- Job: the front or rear bottom member of a cabinet frame, 600 mm wide and joined for good, for a benchtop machine.
- Datum: the middle of the member's length, x = 0.
- Side members, 22 mm square, join it in the same plane; their outer faces lie at x = ±300. A post 22 mm square stands on each corner.
- Rubber feet carry it from below at x = ±283.5.
- The floor pan has an upright flange 1 mm from the member's inner side, with 4.5 mm holes at x = -220, 0 and 220, at half the member's height. It comes off for repair, and only the flange's side can be reached.
- Load: half of the machine's 48 kg, 235 N, taken at mid-span.
- Dry laboratory air; the outside is in view.
- 400 a year.

The neighbours are 22 mm square, so a 22 x 22 tube lies flush with them. Over the 567 mm between the feet, 235 N gives 33 N m. With a 2 mm wall and corners rounded to 2 mm the section modulus is about 940 mm³, so the stress is 35 MPa. S235 has ample reserve and welds easily.

The tube is sawn at 45° at both ends, 600 long outside and 556 inside. The mitres close the corners, so no open tube end needs a cap.

The floor's screws need threads in a wall that can't be reached from behind. Three 6 mm holes in the inner wall take M4 blind rivet nuts. Their mouths are sunk to 7 mm so that the heads lie flush and don't use up the 1 mm beside the flange. The holes lie at half height, where bending stress is least, and they let hot air out during welding.

The holes are symmetrical about the middle, so one rail serves front and rear.

The model, in build123d:

```python
"""Base rail."""

from build123d import *

RIGHT = (1, 0, 0)
REAR = (0, 1, 0)
SIDES = (-1, 1)
HANGING = (Align.CENTER, Align.CENTER, Align.MAX)


def facing(way, at=(0, 0, 0)):
    """A place whose z points along way; its y is up where way is level."""
    return Location(Plane(at, x_dir=(-way[1], way[0], 0) if way[2] == 0 else RIGHT, z_dir=way))


def grid(xs, ys):
    return [(x, y) for x in xs for y in ys]


EDGE = 0.3
RIVET_NUT_D = 6
RIVET_NUT_HEAD = 7
WIDTH = 600
TUBE, TUBE_R = 22, 2
TUBE_WALL = 2
LID_SCREWS = (-220, 0, 220)


def spots(place, points, z=0):
    return [place * Pos(x, y, z) for x, y in points]


def holes(place, points, d, depth):
    """Holes that go in against the z of place."""
    with Locations(*spots(place, points)):
        Cylinder(d / 2, depth, align=HANGING, mode=Mode.SUBTRACT)


def mouths(place, points, d, size=EDGE):
    """Chamfers the mouths of holes."""
    with Locations(*spots(place, points)):
        Cone(d / 2, d / 2 + size, size, align=HANGING, mode=Mode.SUBTRACT)


def tube(length):
    """Square tube along x, centred."""
    with BuildSketch(Plane.YZ) as section:
        RectangleRounded(TUBE, TUBE, TUBE_R)
        Rectangle(TUBE - 2 * TUBE_WALL, TUBE - 2 * TUBE_WALL, mode=Mode.SUBTRACT)
    extrude(section.sketch, amount=length / 2, both=True)


def mitres(length):
    for s in SIDES:
        split(bisect_by=Plane((s * length / 2, -TUBE / 2, 0), z_dir=(-s, -1, 0)))


def tube_wall(way):
    return facing(way, (0, way[1] * TUBE / 2, 0))


def rivet_holes(way, points):
    """For rivet nuts in the tube's wall that faces +y or -y; the points are (x, z)."""
    points = [(-way[1] * x, z) for x, z in points]
    holes(tube_wall(way), points, RIVET_NUT_D, TUBE_WALL)
    mouths(tube_wall(way), points, RIVET_NUT_D, (RIVET_NUT_HEAD - RIVET_NUT_D) / 2)


with BuildPart() as rail:
    tube(WIDTH)
    mitres(WIDTH)
    rivet_holes(REAR, grid(LID_SCREWS, (0,)))

result = rail.part
```
